Dust that settles in a linear module's two ball tracks has to be pushed aside before the balls reach it, at 300 mm/s and in grease. The tracks face each other; each groove fits a 2.5 mm ball whose centre is 14.75 mm from the module's centre plane, and the track's face is at 15 mm. The part lies on the end of the carriage, in a channel 5.4 mm high and 1.3 mm deep, centred on the ball plane and 29.2 mm long. Two 1.6 mm studs stand in it 7 mm either side of the centre, and a round land 5 mm in diameter, centred 3.3 mm below the ball plane, juts into it. A steel plate is screwed over the channel. Two go on each carriage, 2,000 a year.

One strip of NBR serves both tracks, since the channel runs right across. NBR stands grease and is soft enough to follow the groove.

Each end is a rounded tongue 1.4 mm in half-height that reaches 16.15 mm from the centre. That is 0.15 mm larger than the ball all round, so it bites on the raceway. More bite would add drag.

The sheet is 1.5 mm thick in a 1.3 mm channel, so the plate squeezes it by 0.2 mm. It is 4 mm high and has 0.7 mm above and below to spread into. The lower edge is cut away in the middle to pass the land by 0.5 mm, which leaves a 2.3 mm web. The stud holes keep the tongues centred.

Beside those holes only 1.2 mm of rubber remains, narrow for a steel-rule die, so it is laser-cut.

CAD program (CadQuery, mm):

```python
"""Wiper."""

import cadquery as cq

CHANNEL_Y = 15
BALL_D = 2.5
GUIDE_GAP = 0.5
BALL_Y = CHANNEL_Y - GUIDE_GAP / 2
CAP_Y = 14.6
CAP_SCREW_LOW = -3.3
WIPER_T = 1.5
WIPER_W = 4
WIPER_BITE = 0.15
WIPER_STUDS, STUD_D, LAND_D = [(s * 7, 0) for s in (-1, 1)], 1.6, 5
TONGUE_R = BALL_D / 2 + WIPER_BITE


def symmetric(half):
    """Corners (u, v) of a whole outline, from those of its right half, listed from the bottom up."""
    return [*half, *[(-u, v) for u, v in reversed(half)]]


def tongue(r):
    """Corners of what reaches into a raceway, r to either side of the ball's centre."""
    return [(CAP_Y, -r), (BALL_Y + r, -r), (BALL_Y + r, r), (CAP_Y, r)]


WIPER_OUTLINE = symmetric([
    (LAND_D / 4, CAP_SCREW_LOW + LAND_D / 2 + 0.5),
    (0.7 * LAND_D, -WIPER_W / 2),
    (CAP_Y, -WIPER_W / 2),
    *tongue(TONGUE_R),
    (CAP_Y, WIPER_W / 2),
])

result = (
    cq.Workplane("XY")
    .polyline(WIPER_OUTLINE)
    .close()
    .extrude(WIPER_T)
    .edges("|Z and (>X or <X)")
    .fillet(TONGUE_R - 0.05)
    .faces(">Z")
    .workplane(origin=(0, 0, WIPER_T))
    .pushPoints(WIPER_STUDS)
    .hole(STUD_D)
)
```
